This part closes the rear of a small air cylinder's bore and takes the hit when the piston returns. Datum: its outer face, which rests on a 13 × 1 mm DIN 472 ring.

Going inward from there, the housing is 13 mm in diameter for 0.5 mm, then narrows through a cone, 30° to the axis, to 12.6 mm. The inner face must stand 3 mm from the datum, since it sets the piston's stop. An air hole opens in the 12.6 mm wall; its nearest edge is 2.55 mm from the datum, and no seal may lie over it. A 10.5 × 1 mm O-ring seals the cover.

Air pressure is 1.0 MPa, proof 1.5. A 9 mm urethane pad strikes the middle with up to 1.1 kN. We need 20,000 a year.

A plain disc does this job, so I turn it from 6061-T6 bar, with the parted face finished in a second holding.

The outside follows the seat with 0.08 mm of diametral play: a 12.92 mm flange, a short cone and a 12.52 mm spigot. The cone stops 0.15 mm short of the housing's, so the retaining ring always finds its groove.

The O-ring groove is 1.3 mm wide with an 11 mm root, which leaves 0.8 mm for a 1 mm cord, a fifth of squeeze. It starts 0.7 mm from the inner face, or 2.3 mm from the datum, so it clears the air hole by 0.25 mm.

That leaves 1 mm of metal between groove and outer face. The stop's 1.1 kN shears it at 1,100/(π × 11 × 1) = 32 MPa, which 6061-T6 takes easily. The inner face is left flat for the pad.

CAD program (FreeCAD, mm):

```python
"""Head cover."""

import FreeCAD as App
import Part
from FreeCAD import Vector
from math import radians, tan

LEAD_IN = 0.3
SHOULDER_BREAK = 0.1
REAR_MOUTH, REAR_RING_DEPTH = 13, 2
RING_T = 1
REAR_SEAT = 3.5
COVER_BORE = 12.6
SEAT_CONE = 30  # degrees to the axis; the housing's cone leads the O-ring in
END_FLOAT = 0.15  # of the cover between the housing's cone and the ring, so that the ring always enters
CLOSURE_PLAY = 0.08  # on diameter; the housing is anodised, which takes 0.025 of it, and the cover stays bare
GASKET_DEPTH = 0.8
GASKET_GROOVE_W = 1.3
COVER_GASKET_AT = 0.7
COVER_L = 3


def cone_length(large, small, half_angle):
    return (large - small) / 2 / tan(radians(half_angle))


def half_section(*steps):
    """The face to revolve about z, through (diameter, depth) steps."""
    points = [Vector(d / 2, 0, -depth) for d, depth in steps]
    return Part.Face(Part.makePolygon(points + points[:1]))


def groove_section(inner, outer, depth, width):
    return half_section((inner, depth), (outer, depth), (outer, depth + width), (inner, depth + width))


def closure_outline(outer, inner, seat, length):
    """A closure's outside as (diameter, depth) steps from its ring: flange, seat cone and spigot."""
    flange, spigot = outer - CLOSURE_PLAY, inner - CLOSURE_PLAY
    on_cone = lambda d: (d, seat - END_FLOAT + cone_length(outer, d, SEAT_CONE))
    return [(flange - 2 * SHOULDER_BREAK, 0), (flange, SHOULDER_BREAK), on_cone(flange), on_cone(spigot),
            (spigot, length - LEAD_IN), (spigot - 2 * LEAD_IN, length)]


def cover_outline():
    """The head cover's outside, from its inner face."""
    outline = closure_outline(REAR_MOUTH, COVER_BORE, REAR_SEAT - REAR_RING_DEPTH - RING_T, COVER_L)
    return [(d, COVER_L - depth) for d, depth in reversed(outline)]


cover = half_section((0, 0), *cover_outline(), (0, COVER_L)).revolve(Vector(0, 0, 0), Vector(0, 0, 1), 360)
groove = groove_section(COVER_BORE - 2 * GASKET_DEPTH, COVER_BORE, COVER_GASKET_AT, GASKET_GROOVE_W)
cover = cover.cut(groove.revolve(Vector(0, 0, 0), Vector(0, 0, 1), 360))

result = cover
Part.show(result)
```
